The housing keeps rain off a six-rotor drone's frame, battery and electronics, without flight loads; 150 a year. From the belly's centre, x to the nose, it rests on a flat plate and passes 6.4 mm posts at (±109.3, ±82.7), (±154.3, ±108.7), (±171.3, ±79.3) and (±34, ±59), 7.6 mm screw heads at (±90.5, ±90.5), 16 mm fittings at (100, 0) and (70, −175), 8 mm studs at (70, 175) and (−70, ±175), and sound at (−92, −30). Six arm sockets with 76.7 mm rims lie 95 up and 373 to 379 out, at ±30°, ±90° and ±150°, under collars of 88 bore from 370 outward; a 388 mm frame enters from above, a lid seals at height 165 on radius 211 to 219, with M3 hinge screws at (−228, ±12), and its catch has four M3 on 28 × 15 at (255.2, 0, 148), tilted 30° up.

With no flight loads to carry, the housing can be a thin plastic shell. At 150 a year an injection mould this large doesn't pay, so I rotomould it in PA6 with a 1.5 mm wall, closed, and rout it open afterwards. That process wants generous corners: 46 mm round the belly, and 16 mm where the stubs blend in.

The top opening is 420 mm, which passes the frame with 16 mm to spare all round and leaves a flat rim from radius 210 to 240 for the seal. The shoulder leans by 30°, so the catch's flat cuts only about 1 mm into it.

Six stubs of 80 mm end at 378. Their 77 mm bores leave 0.15 mm a side round the socket rims for adhesive, and their outsides clear the collars by 4 mm. The mould shapes only the outsides, and the wall can come out 0.3 mm thicker, which would keep a rim out; so once the stubs are open, I bore their ends to 77 mm, 6 mm deep. Where the wall is thin, adhesive fills the wider gap. Two rings, raised 2.7 mm in the floor, keep it from warping, so that it lies flat on its plate. Post holes are 7 mm, and those for screw heads 9 mm.

The model, in CadQuery:

```python
"""Body. Bonded on the belly plate, whose pillars rise through its floor, and on the six sockets."""

import math
import cadquery as cq

ARM_ANGLES = [-30 + 60 * k for k in range(6)]
M3_CLEAR, M4_CLEAR = 3.4, 4.5
BODY_R, BODY_H, BODY_WALL = 267, 165, 1.5
BILGE_R = 46
SHOULDER_Z, SHOULDER_LEAN, SHOULDER_R, RIM_EDGE_R = 130, 30, 50, 12
OPENING_R = 210
BEAD_RS, BEAD_W, BEAD_H, BEAD_BLEND = (45, 163), 26, 3, 10  # two rings raised in the floor keep it from warping
STUB_D, STUB_Z, STUB_END, STUB_BLEND = 80, 95, 378, 16
PAYLOAD_SOCKET_D, PAYLOAD_SOCKET_AT, PANEL_PLAY = 16, (100, 0), 0.2  # GX16
BUTTON_D = 16
BUTTON_AT = (70, -175)
AERIAL_STUD = 8
AERIALS = [(70, 175), (-70, 175), (-70, -175)]
CLEVIS_AT = (255.2, 148)
CATCH_W = 40
CATCH_L = 26
CATCH_HOLES = (28, 15)
HINGE_X = -251
HINGE_HOLES = [(23, -12), (23, 12)]
ROOT_CLAMPS = (136, 188)
ROOT_SEAT = 34
PILLAR_HOLE = 7
POSTS = (68, 118)
BUZZER_AT = (-92, -30)
DAMPER_HEAD_HOLE = 9
DAMPER_R = 128


def tan(degrees):
    return math.tan(math.radians(degrees))


def turned_by(degrees, x, y=0):
    """The point (x, y), turned about the origin."""
    c, s = math.cos(math.radians(degrees)), math.sin(math.radians(degrees))
    return (x * c - y * s, x * s + y * c)


def corners(length, width):
    return [(sx * length / 2, sy * width / 2) for sx in (1, -1) for sy in (1, -1)]


def leaning(x, z, degrees):
    """A plane through (x, 0, z) that faces +x, raised by the angle; its own x runs across."""
    along, up = turned_by(degrees, 1)
    return cq.Plane(origin=(x, 0, z), xDir=(0, 1, 0), normal=(along, 0, up))


CLEVIS_FLAT = leaning(*CLEVIS_AT, SHOULDER_LEAN)  # on the body
CATCH_SCREWS = corners(*CATCH_HOLES)
HINGE_SCREWS = [(HINGE_X + x, y) for x, y in HINGE_HOLES]
PILLAR_TRIO = [turned_by(ARM_ANGLES[1], ROOT_CLAMPS[n], side * ROOT_SEAT / 2) for n, side in ((0, 1), (1, 1), (1, -1))]  # three in each quarter of the floor
PILLARS = [(sx * x, sy * y) for sx, sy in corners(2, 2) for x, y in PILLAR_TRIO]
DAMPERS = [turned_by(45 + 90 * k, DAMPER_R) for k in range(4)]
FLOOR_HOLES = [*[(point, PILLAR_HOLE) for point in PILLARS + corners(*POSTS)], *[(point, DAMPER_HEAD_HOLE) for point in DAMPERS], (BUZZER_AT, M4_CLEAR),
               (PAYLOAD_SOCKET_AT, PAYLOAD_SOCKET_D + PANEL_PLAY), (BUTTON_AT, BUTTON_D + PANEL_PLAY), *[(point, AERIAL_STUD + PANEL_PLAY) for point in AERIALS]]


def rounded_polygon(points):
    """A sketch through (x, y) or (x, y, corner radius)."""
    outline = [point[:2] for point in points]
    sketch = cq.Sketch().polygon(outline + outline[:1])
    for x, y, radius in [point for point in points if len(point) == 3]:
        sketch = sketch.vertices(cq.selectors.NearestToPointSelector((x, y, 0))).fillet(radius).reset()
    return sketch


def body_form(inset=0, reach=STUB_END):
    """The closed shell with its stubs and the flat for the catch, set in by the wall for its hollow."""
    knee, edge = SHOULDER_Z - inset * tan(SHOULDER_LEAN / 2), BODY_H - inset
    beads = [point for r in BEAD_RS for point in ((r - BEAD_W / 2, inset, BEAD_BLEND - inset), (r, BEAD_H + inset, BEAD_BLEND + inset),
                                                  (r + BEAD_W / 2, inset, BEAD_BLEND - inset))]
    profile = rounded_polygon([(0, inset), *beads, (BODY_R - inset, inset, BILGE_R - inset), (BODY_R - inset, knee, SHOULDER_R - inset),
                               (BODY_R - inset - (edge - knee) * tan(SHOULDER_LEAN), edge, RIM_EDGE_R - inset), (0, edge)])
    stub = cq.Workplane("YZ", origin=(OPENING_R, 0, STUB_Z)).circle(STUB_D / 2 - inset).extrude(reach - OPENING_R)
    stubs = cq.Workplane("XY").newObject([stub.rotate((0, 0, 0), (0, 0, 1), angle).val() for angle in ARM_ANGLES])
    flat = (
        cq.Workplane(CLEVIS_FLAT)
        .workplane(offset=-inset)
        .box(2 * CATCH_W, 3 * CATCH_L, 5, centered=(True, True, False))
    )
    return (
        cq.Workplane("XZ")
        .placeSketch(profile)
        .revolve(360, (0, 0, 0), (0, 1, 0))
        .union(stubs)
        .edges("%BSPLINE")
        .fillet(STUB_BLEND + inset)
        .cut(flat)
    )


opening = (
    cq.Workplane("XY", origin=(0, 0, BODY_H))
    .circle(OPENING_R)
    .pushPoints(HINGE_SCREWS)
    .circle(M3_CLEAR / 2)
    .extrude(2 * BODY_WALL, both=True)
)

floor_holes = cq.Workplane("XY")
for point, d in FLOOR_HOLES:
    floor_holes = floor_holes.pushPoints([point]).circle(d / 2)
floor_holes = floor_holes.extrude(2 * BODY_WALL, both=True)

catch_holes = (
    cq.Workplane(CLEVIS_FLAT)
    .pushPoints(CATCH_SCREWS)
    .circle(M3_CLEAR / 2)
    .extrude(2 * BODY_WALL, both=True)
)

result = (
    body_form()
    .cut(body_form(BODY_WALL, STUB_END + 1))
    .cut(opening)
    .cut(floor_holes)
    .cut(catch_holes)
)
```
